The cross carriage of a router is driven by a pinion along a fixed toothed bar. Please design the bar; 300 a year.

Datum is the middle of its pitch line, x along, mm. The pinion has 20 teeth, module 1.25, 20 degree pressure angle, 14 wide. It runs from x = -809 to 451 and pushes with up to 224 N. The bar stands against a steel strip 2.5 thick, 11.45 behind the pitch line. The strip has nine 5 mm holes on the bar's centreline, 196 apart, the middle one at x = 0, and screws can be driven only from behind it.

Small rollers also run along the bar's underside, 6.35 below its centreline, as far as x = 807. Each presses up with 135 N. The strip's beam leaves 890 either way. Expect wood dust and little care.

The bar is both rack and roller track, so its length follows from the pinion on the left and the roller on the right: 422 teeth, 1,657 mm, which leaves about 20 mm beyond each.

It is 12.7 mm square C45 bar with its teeth cut along one side, then oiled. At 224 N a single tooth sees about 30 MPa, so it needs no hardening. Cutting one side of cold-drawn bar releases stress and bows it, so the bar is stress-relieved first.

Nine M4 threads are tapped from the back, 6.6 mm deep. With the drill's tip they stop about a millimetre short of the tooth roots, and the toothed side stays whole. The flat underside is left plain for the rollers.

CAD program (build123d, mm):

```python
"""Y rack."""

from math import pi, radians, tan
from typing import NamedTuple
from build123d import *

Y = Vector(0, 1, 0)
PITCH = {4: 0.7, 5: 0.8, 6: 1, 8: 1.25, 10: 1.5, 12: 1}  # by thread size; M12 is the fine M12 x 1


class Bore(NamedTuple):
    """A hole from its mouth inward; depth is that of the full diameter, or of the thread."""
    at: tuple
    along: Vector
    d: float
    depth: float
    kind: str = "drill"  # drill, ream or tap
    blind: bool = False
    sink: float = 0


def symmetric(right_half):
    return right_half + [(-x, *rest) for x, *rest in reversed(right_half)]


MODULE = 1.25
PRESSURE_ANGLE = 20
TOOTH = pi * MODULE
RACK = 12.7
RACK_TEETH = {"X": 706, "Y": 422}
RACK_L = {axis: teeth * TOOTH for axis, teeth in RACK_TEETH.items()}
RACK_BACK = RACK - MODULE
RACK_SCREWS = {"X": [(k - 3.5) * 385 for k in range(8)], "Y": [(k - 4) * 196 for k in range(9)]}
RACK_BORES = {axis: [Bore((s, -RACK_BACK, 0), Y, 4, 6.6, "tap", True) for s in places] for axis, places in RACK_SCREWS.items()}


def outline(corners, holes=(), plane=Plane.XY):
    """A polygon with rounded corners, less round holes (x, y, d) and slots along x (x, y, d, play)."""
    with BuildSketch() as sketch:
        Polygon(*[c[:2] for c in corners], align=None)
        for x, y, radius in (c for c in corners if len(c) == 3):
            fillet(sketch.vertices().sort_by_distance((x, y, 0))[0], radius)
        for x, y, d, *play in holes:
            with Locations((x, y)):
                if any(play):
                    SlotCenterToCenter(play[0], d, mode=Mode.SUBTRACT)
                else:
                    Circle(d / 2, mode=Mode.SUBTRACT)
    return plane * sketch.sketch


def core_depth(hole):
    """How deep the tap drill's full diameter goes."""
    return hole.depth + 1.6 * PITCH[hole.d]


def drill(bores):
    cutters = []
    for hole in bores:
        r = hole.d / 2
        side = [(hole.sink / 2, 0), (r, hole.sink / 2 - r)] if hole.sink else [(r, 0)]
        side += [(r, hole.depth), (0, hole.depth)]
        if hole.blind and hole.kind == "tap":
            core = r - PITCH[hole.d] / 2
            side[-1:] = [(core, hole.depth), (core, core_depth(hole)), (0, core_depth(hole) + 0.6 * core)]
        elif hole.blind:
            side[-1] = (0, hole.depth + 0.6 * r)
        section = outline([(0, 0)] + side, plane=Plane.XZ).face()
        cutters.append(Plane(hole.at, z_dir=hole.along) * Solid.revolve(section, 360, Axis.Z))
    if cutters:
        add(cutters, mode=Mode.SUBTRACT)


axis = "Y"

slope, root, end = tan(radians(PRESSURE_ANGLE)), 1.25 * MODULE, RACK_L[axis] / 2
gap = symmetric([(TOOTH / 4 + MODULE * slope, MODULE), (TOOTH / 4 - root * slope, -root)])
teeth = [((k - 0.5) * TOOTH - end + x, y) for k in range(RACK_TEETH[axis], 0, -1) for x, y in gap]
with BuildPart() as piece:
    with BuildSketch():
        Polygon((-end, MODULE), (-end, -RACK_BACK), (end, -RACK_BACK), (end, MODULE), *teeth, align=None)
    extrude(amount=RACK / 2, both=True)
    drill(RACK_BORES[axis])

result = piece.part
```
